Between forearm and hand of a robot arm, this part joins two joint drives whose axes cross at right angles, 58 mm apart. The pitch drive lies across: its body is 43 mm in diameter, its flange 60, with six M3 screws on a 54 mm circle, and the flange seats 0.5 mm to the left of the arm's middle plane. The tool drive hangs in front with its axis upright: body 43 mm, reaching 34 mm behind its flange (37.6 with the circuit board and screw heads on its rear), flange 55, screws on a 49 mm circle, seated 57 mm below the pitch axis and facing down. The hand carries 5 kg, which puts 15.6 N m on the pitch axis. Four cable strands leave the pitch drive's rear, on the right, and enter the tool drive's rear. Covers leave 61 mm about the pitch axis and 56 about the tool axis. Four M3 screws that point at the tool axis hold them to this part: on the left and on the right, 12 and 50 mm below the pitch axis. Needed: 200 a year.

Two drives at right angles want two true bores, so I mill the link in one piece from 7075: a ring for the pitch drive and a cup for the tool drive, joined by a web.

The ring is 60 mm across and 14 thick, enough for threads 11 mm deep. The web keeps that thickness and is 27.5 mm high. Under 15.6 N m it sees about 9 MPa, so strength is no issue; thread depth and stiffness set the size.

The cup is 55 mm across and bored 52 mm deep. The drive fills 37.6 with its circuit board and screw heads, and the other 14.4 mm give the cables room to turn into its rear. A slot 21 by 8 mm through the web's right side lets them across.

Weight at the wrist loads every joint above it. Four flats, 3 mm deep, therefore thin the cup's wall between the flange screws, where no thread needs it.

The part in CadQuery (millimetres):

```python
"""Wrist link. Holds the wrist pitch module in a ring and the tool roll module in a cup in front of it."""

import cadquery as cq

TOOL_FORWARD = 58
CABLE_SLOT = 7
CUTTER_R = 5.2
SIZE_14 = dict(d=55, body=43, gear=27, bolts=tuple(range(30, 360, 60)), bolt_length=35)  # bolts: their angles
SHORT_17 = dict(SIZE_14, d=60)  # a short-cup gear on the motor, brake and output face of size 14
FLANGE = 4
GEAR_SHOULDER = 4.5
LEAD_IN = 0.4


def flange_thread(m):
    return m["bolt_length"] - m["gear"] + GEAR_SHOULDER - FLANGE + 2.5


SMALL_CUP_CAP = 6
WRIST_LUG = 14
WRIST_CUP_TOP = 1
WRIST_UNDER = -26.5
CUP_FLAT = 3  # depth of the flats that lighten the cup between its flange screws


def seat_bore(link, m, seat, turn, depth):
    """The bore that takes a module's housing, and the tapped holes for its flange. The seat's normal points into the link."""
    body_r = m["body"] / 2
    bore = cq.Workplane(seat).circle(body_r).extrude(depth)
    # The chamfer at the bore's mouth
    lead_in = cq.Workplane(obj=cq.Solid.makeCone(body_r + LEAD_IN, body_r - LEAD_IN, 2 * LEAD_IN, seat.origin, seat.zDir))
    threads = (
        cq.Workplane(seat)
        .polarArray((m["d"] - 6) / 2, m["bolts"][0] + turn, 360, len(m["bolts"]))
        .circle(3 / 2)
        .extrude(flange_thread(m))
    )
    return link.cut(bore).cut(lead_in).cut(threads)


WRIST_SCREWS = (-12, -50)

r, lug_r, y, under = SIZE_14["d"] / 2, SHORT_17["d"] / 2, -TOOL_FORWARD, WRIST_UNDER
face, low = 4.5 - FLANGE, -61 + FLANGE
height = WRIST_CUP_TOP - under

lug = (
    cq.Workplane("YZ", origin=(face, 0, 0))
    .circle(lug_r)
    .extrude(-WRIST_LUG)
    .moveTo(y / 2, (WRIST_CUP_TOP + under) / 2)
    .rect(-y, height)
    .extrude(-WRIST_LUG)
    .moveTo(0, under - 5)
    .rect(2 * r, 10)
    .cutBlind(-WRIST_LUG)
    .edges(cq.selectors.NearestToPointSelector((face - WRIST_LUG / 2, -lug_r, WRIST_CUP_TOP)))
    .fillet(CUTTER_R)
)

web = (
    cq.Workplane("XY", origin=(0, 0, under))
    .moveTo(0, y)
    .circle(r)
    .extrude(height)
    .moveTo(face - WRIST_LUG / 2, y * 0.7)
    .rect(WRIST_LUG, -y * 0.6)
    .extrude(height)
    .edges("|Z")
    .edges(cq.selectors.BoxSelector((face - WRIST_LUG - 1, y + r - 4, under), (face + 1, y + r + 1, WRIST_CUP_TOP)))
    .fillet(CUTTER_R)
)
# the seat's face runs out to the cup
web = web.cut(cq.Workplane("XY", origin=(face, y + r, under)).rect(r, r, centered=False).extrude(height))

cup = cq.Workplane("XY", origin=(0, y, low)).circle(r).extrude(under - low)
link = lug.union(web).union(cup)

for start, top in ((60, under), (240, WRIST_CUP_TOP)):  # the rear flats end under the web
    flats = (
        cq.Workplane("XY", origin=(0, y, low))
        .polarArray(r, start, 60, 2)
        .rect(2 * CUP_FLAT, r)
        .extrude(top - low)
    )
    link = link.cut(flats)

wrist_pitch = cq.Plane(origin=(face, 0, 0), xDir=(0, 1, 0), normal=(-1, 0, 0))
tool_roll = cq.Plane(origin=(0, y, low), xDir=(1, 0, 0), normal=(0, 0, 1))
link = seat_bore(link, SHORT_17, wrist_pitch, -30, WRIST_LUG)
link = seat_bore(link, SIZE_14, tool_roll, 0, WRIST_CUP_TOP - SMALL_CUP_CAP - low)

cable_slot = cq.Workplane("YZ", origin=(-7, -35, -11)).slot2D(21, CABLE_SLOT + 1).extrude(-r)
# Cover screws, through both walls of the cup
cover_screws = (
    cq.Workplane("YZ", origin=(0, y, 0))
    .pushPoints([(0, z) for z in WRIST_SCREWS])
    .circle(3 / 2)
    .extrude(r, both=True)
)
link = link.cut(cable_slot).cut(cover_screws)

result = link
```
